We need the pivot for the hand lever of a pair of garden shears. It passes through two nylon frame walls and the lever's hub between them. Measured from the middle plane, each wall has a 4.85 mm hole and, outside it, a round recess 7.2 mm wide whose floor lies at 10.4 mm. The wall under the recess is only 1.8 mm thick. The hub is 16 mm long with a 5.0 mm bore and swings 19.5° at each cut.

A jammed twig loads the hub with 630 N across the pin. The pin must stay in for life, must not squeeze the walls together, and may stand at most 1 mm proud of the frame. Small standard hardware may be added. It will get wet. Quantity: 100,000 a year, fitted on a line.

A headed pin closed by rolling over its tail is cheaper than a screw and nut and cannot work loose. The danger is that closing it crushes the thin nylon walls. So the shank ends in a shoulder 20.9 mm from the head, 0.1 mm more than the walls measure between their recess floors. An M3 washer lies on that shoulder, and the tail is rolled against the washer, not against plastic.

The shank is 4.8 mm, a close fit in the frame and free in the lever. Bending is 315 N x 5.5 mm, about 160 MPa, which soft cold-heading steel C10C carries. That steel also lets the tail roll without cracking: it is 3.1 mm across with a 2.1 mm hollow, and ends up 4.8 mm wide. The head is 6.6 mm wide and 1 mm high, so it lies in its recess almost flush. Pins are cold headed from wire and zinc plated.

The model, in CadQuery:

```python
"""Handle pin. Its hollow tail is rolled over a washer that lies on its shoulder, so that setting it loads no plastic."""

import cadquery as cq

PLAY = 0.2
HINGE_D, RIVET_D, RIVET_H, RIVET_GRIP = 5, 6.6, 1, 20.8
PIN_WASHER = (3.2, 7, 0.5)  # bore, outside, thickness of ISO 7089 M3
TAIL_D = 3.1
TAIL_BORE = 2.1
ROLL_D = 4.8
ROLL_H = 0.5
TAIL_Z = -RIVET_GRIP / 2 - 0.1


def spun(profile):
    """A round piece from (radius, z) corners."""
    return cq.Workplane("XZ").polyline(profile).close().revolve(360, (0, 0, 0), (0, 1, 0))


def handle_pin_profile():
    """From the root of the tail: shoulder, shank and head."""
    r, head, z = (HINGE_D - PLAY) / 2, RIVET_D / 2, RIVET_GRIP / 2
    return [(TAIL_D / 2, TAIL_Z), (r, TAIL_Z), (r, z), (head, z), (head, z + RIVET_H - 0.3), (head - 0.5, z + RIVET_H), (0, z + RIVET_H)]


bore, roll, z = TAIL_BORE / 2, ROLL_D / 2, TAIL_Z - PIN_WASHER[2]

result = spun([(0, TAIL_Z), (bore, TAIL_Z), (bore, z), (bore + ROLL_H, z - ROLL_H), (roll - 0.3, z - ROLL_H), (roll, z - 0.2),
               (roll, z), (TAIL_D / 2, z), *handle_pin_profile()])
```
